A floor robot rests at the rear on one swivelling caster, and this part joins its wheel to its stem. Heights are from the floor, distances from the swivel axis.

The stem is a vertical 5 mm steel pin with a knurl. Its head is 8 mm across and bears upward at height 25. The robot's flat belly is at 33, with a 1 mm washer between it and your part. The wheel is 28 mm in diameter, with a 16 mm long hub, and turns on a 3 × 20 mm pin 15 mm behind the swivel axis at height 14.

The caster carries up to 30 N and swivels freely. The robot drives over door sills of 15 mm at 0.3 to 0.4 m/s, and a wheel this small will not climb them by itself; the fork has to help. Floors may be wet. Quantity: 10,000 a year.

A 15 mm sill is higher than the wheel's axle, so the wheel would simply stop against it. The cheeks therefore run ahead as two runners. Behind a rounded toe, their lower edge starts about 21 mm above the floor, 25 mm ahead of the stem, and slopes at 29 degrees to 3 mm above the floor beside the wheel. The sill meets the slope first and lifts the caster.

Glass-filled nylon slides on an edge, stands water and is stiff enough for cheeks 2.5 to 2.8 mm thick. Injection moulding forms the fork in one piece. The mould opens along the pin, because the cheeks' outer faces have no draft for a vertical pull; its halves form the pin's holes, and one side core, drawn downward, forms the gap between the cheeks, the boss and its bore. The fork's outline is drawn without draft along the pin too, and at the roof it lies 11 mm deep in each half. Before the mould is cut, it must get half a degree from the middle outward, which takes 0.1 mm off at the cheeks' outer faces.

The cheeks stand 16.7 mm apart at the axle, about 0.35 mm clear of the hub on each side. The pin's holes are 2.96 mm, so the pin is held in the fork and the wheel turns on it. A boss runs from the 3 mm roof down to the stem's head, and its 4.95 mm bore grips the knurl.

The part in CadQuery (millimetres):

```python
"""Caster fork. Its cheeks run ahead of the wheel as two runners."""

import math
import cadquery as cq

DRAFT = 0.6
BELLY_Z = 33
CASTER_TRAIL = 15
CASTER_D = 28
CASTER_W = 16
RUNNER = [(-27, 22), (7, 3)]  # the fork's lower edge, from the stem: it lifts the wheel on to a sill of 20
STEM_D = 5
STEM_Z = 25


def slope(angle):
    return math.tan(math.radians(angle))


CASTER_AXLE = (CASTER_TRAIL, CASTER_D / 2)
FORK_TOP, FORK_X = BELLY_Z - 1, CASTER_W / 2 + 0.5


def fork_holes():
    return cq.Workplane("YZ").moveTo(*CASTER_AXLE).circle(2.96 / 2).extrude(FORK_X + 3, both=True)


def fork_gap():
    """The room between the cheeks."""
    return (
        cq.Workplane("XZ")
        .polyline([(-FORK_X, 0), (FORK_X, 0), (FORK_X - 0.3, FORK_TOP - 3), (0.3 - FORK_X, FORK_TOP - 3)])
        .close()
        .extrude(2 * CASTER_D, both=True)
        .faces(">Z")
        .edges("|Y")
        .fillet(1)
    )


def fork_block():
    (y, z), (toe, heel) = CASTER_AXLE, RUNNER
    # corners (y, z, radius)
    corners = [(toe[0] + 0.6, FORK_TOP, 2), (y + 3, FORK_TOP, 4), (y + 5, z - 3, 6), (y - 1, heel[1], 5), (*heel, 6), (*toe, 3)]
    block = cq.Workplane("YZ").polyline([c[:2] for c in corners]).close().extrude(FORK_X + 2.5, both=True)
    for v, w, r in corners:
        block = block.edges("|X").edges(cq.selectors.NearestToPointSelector((0, v, w))).fillet(r)
    return block


boss_root = FORK_TOP - 2
boss = (
    cq.Workplane("XY", origin=(0, 0, boss_root))
    .workplane(invert=True)
    .circle((STEM_D + 4) / 2 + (boss_root - STEM_Z) * slope(DRAFT))
    .extrude(boss_root - STEM_Z, taper=DRAFT)
)

# for the stem's knurl
stem_hole = cq.Workplane("XY").workplane(offset=STEM_Z).circle((STEM_D - 0.05) / 2).extrude(FORK_TOP - STEM_Z)

result = fork_block().cut(fork_gap()).union(boss).cut(stem_hole).cut(fork_holes())
```
